- The laboratory clamps its vacuum pump's hose to this port on the back of a drying oven.
- Datum: outer face of the rear cover, a 1.2 mm steel sheet with a round 16.5 mm hole.
- Outside: KF 25 flange to ISO 2861, with its centring ring and clamp.
- Inside: a 10 x 1 mm tube on the hole's axis ends 21 mm in front of the datum. It is held by a DIN 2353 light-series union nut, M16 x 1.5, and its cutting ring.
- The port must stay put while the hose is clamped on and the union nut is tightened from inside.
- Full vacuum: air presses the hose's 40 mm flange on with up to 0.101 MPa x 1,257 mm² = 127 N.
- Water and ethanol vapour and their condensate pass through.
- 1,500 a year.

Turned in one piece from stainless 304, the port has no joint between flange and tube fitting that could leak, and it withstands water and ethanol.

The outer end follows KF 25: a 40 mm flange with a 3 mm edge and a 15° back, and a recess of 26.2 x 2.5 mm for the centring ring. Its face stands 20 mm behind the cover, which leaves 15 mm of neck for the clamp.

The 28 mm neck is also the shoulder that seats on the cover. One M16 x 1.5 thread, reaching 28 mm inward, serves both the panel nut and the union nut. A relief 3 mm wide beside the shoulder lets the panel nut pull up tight on the thin sheet. Two flats, 24 mm apart, take a spanner against the torque of both nuts.

Inside, a 24° cone squeezes the cutting ring. The tube stops on a step, and the 8 mm bore continues its own.

CAD program (OpenSCAD, mm):

```openscad
// Pump port.

$fn = 96;

BIG_TUBE = 10;
TUBE_WALL = 1;

// DIN 2353
PORT_THREAD_L = 28;
SOCKET_L = 7;
CONE_ANGLE = 24;
CONE_MOUTH = 12.3;

KF_FLATS = 24;
KF_FLATS_L = 8;

// KF 25, ISO 2861
KF_D = 40;
KF_EDGE = 3;
KF_RECESS = 26.2;
KF_RECESS_H = 2.5;
KF_BACK = 15;
KF_NECK = 28;
KF_OUT = 20;

eps = 0.01;

// A round piece from its outside and its bore, both as [diameter, z] from the same end.
module turned(outside, inside) {
    back = [for (i = [len(inside) - 1 : -1 : 0]) inside[i]];
    rotate_extrude()
        polygon([for (p = concat(outside, back)) [p[0] / 2, p[1]]]);
}

module with_flats(flats, length) {
    difference() {
        children();
        for (side = [-1, 1])
            translate([0, side * (flats / 2 + 2), length / 2 - eps / 2])
                cube([flats, 4, length + eps], center = true);
    }
}

// Outside and bore of the port's inner end: DIN 2353 light series, M16 x 1.5 for tube 10.
d = BIG_TUBE + 6;
end = -PORT_THREAD_L;
socket = BIG_TUBE + 0.1;
cone = (CONE_MOUTH - socket) / 2 / tan(CONE_ANGLE / 2);  // squeezes the cutting ring into the tube
tube_bore = BIG_TUBE - 2 * TUBE_WALL;

outside = [
    [d - 2.4, end],
    [d, end + 1.2],
    [d, -3],
    [d - 2.2, -3],
    [d - 2.2, 0]
];
bore = [
    [CONE_MOUTH, end],
    [socket, end + cone],
    [socket, end + SOCKET_L],
    [tube_bore, end + SOCKET_L]
];

KF_FLANGE = [
    [KF_NECK, 0],
    [KF_NECK, KF_OUT - KF_EDGE - (KF_D - KF_NECK) / 2 * tan(KF_BACK)],
    [KF_D, KF_OUT - KF_EDGE],
    [KF_D, KF_OUT]
];

floor_z = KF_OUT - KF_RECESS_H;

with_flats(KF_FLATS, KF_FLATS_L)
    turned(
        concat(outside, KF_FLANGE),
        concat(bore, [[tube_bore, floor_z], [KF_RECESS, floor_z], [KF_RECESS, KF_OUT]])
    );
```
